Two lead batteries of 10.5 kg each ride in a wooden box under a field rover, and this is its floor. It lies between two side walls 210 mm apart and 580 mm long. From the closed front end, 4 x 45 mm wood screws come through the 20 mm side walls at 70, 290 and 510 mm. The batteries' feet are 127 x 192 mm with corners of 6 mm radius, centred at 237 and 437 mm on the centreline. An M6 rod that holds them down passes through the centreline at 547 mm.

The batteries slide in from the open rear end and must not wander on rough ground, where loads reach three times their weight. Ten floors are made a year.

What matters here is the joint with the walls, since the board itself is hardly loaded. Three times 21 kg is 618 N, or a mean of 103 N on six screws driven into the board's edge. They don't share it evenly: the middle pair lies between the batteries and bears part of each, and if the board bends over it, each of these two screws takes up to about 216 N. On the 25 mm of a 4 mm screw that sits in the board, that is still only about 2 N/mm². Plywood 20 mm thick leaves enough wood round a 4 mm screw, and 2.8 mm pilot holes keep the layers from splitting.

To keep the batteries in place, two pockets of 128 x 193 mm are sunk 5 mm deep, half a millimetre larger than the feet on each side. A battery is lifted over the edge and drops in. The pockets leave 15 mm of board beneath and a 7 mm rib between them, so no loose blocks are needed.

A 6.6 mm hole passes the rod. The router cuts outline and pockets from above, the edge holes are drilled, and varnish keeps out damp.

The part in FreeCAD (millimetres):

```python
"""Battery box floor."""

import FreeCAD as App
import Part
from FreeCAD import Vector

X = Vector(1, 0, 0)
Z = Vector(0, 0, 1)
CLEAR = {2: 2.4, 2.5: 2.8, 3: 3.4, 4: 4.5, 5: 5.5, 6: 6.6, 8: 9, 10: 11}  # clearance holes
PILOT = {2.2: 1.8, 2.9: 2.3, 3.9: 3.1, 3: 2, 4: 2.8}  # pilot holes of tapping and wood screws
UNDER = 530  # underside of the lower frames
STRAP_T = 5
CRATE, CRATE_T = (-840, -590, 420, 1000, 228, UNDER - STRAP_T), 20
CRATE_X = (CRATE[0] + CRATE[1]) / 2
BATTERY_SEAT = 5
CRATE_FLOOR = CRATE[4] + CRATE_T - BATTERY_SEAT
BATTERY = (130, 195, 165)
BATTERY_Y = (657, 857)
TIE_Y = 967
CRATE_SCREW = (4, 45)


def block(x0, x1, y0, y1, z0, z1):
    return Part.makeBox(x1 - x0, y1 - y0, z1 - z0, Vector(x0, y0, z0))


def slab(w, d, radius, z0, z1, at):
    x, y = at
    s = block(x - w / 2, x + w / 2, y - d / 2, y + d / 2, z0, z1)
    upright = [e for e in s.Edges if e.BoundBox.ZLength > (z1 - z0) / 2]
    return s.makeFillet(radius, upright)


def spread(a, b, count, margin):
    return [a + margin + (b - a - 2 * margin) * k / (count - 1) for k in range(count)]


x0, x1, y0, y1, z0 = CRATE[:5]
floor = block(x0 + CRATE_T, x1 - CRATE_T, y0, y1, z0, z0 + CRATE_T)

# piloted under the tips of the wood screws that come through the crate's sides
d, length = CRATE_SCREW
cuts = [
    Part.makeCylinder(PILOT[d] / 2, length + 2, Vector(x, y, z0 + CRATE_T / 2), way)
    for x, way in ((x0, X), (x1, -X))
    for y in spread(y0, y1, 3, 70)
]
cuts.append(Part.makeCylinder(CLEAR[6] / 2, CRATE_T, Vector(CRATE_X, TIE_Y, z0), Z))
for y in BATTERY_Y:
    cuts.append(slab(BATTERY[0] - 2, BATTERY[1] - 2, 6, CRATE_FLOOR, z0 + CRATE_T, (CRATE_X, y)))

result = floor.cut(cuts)
Part.show(result)
```
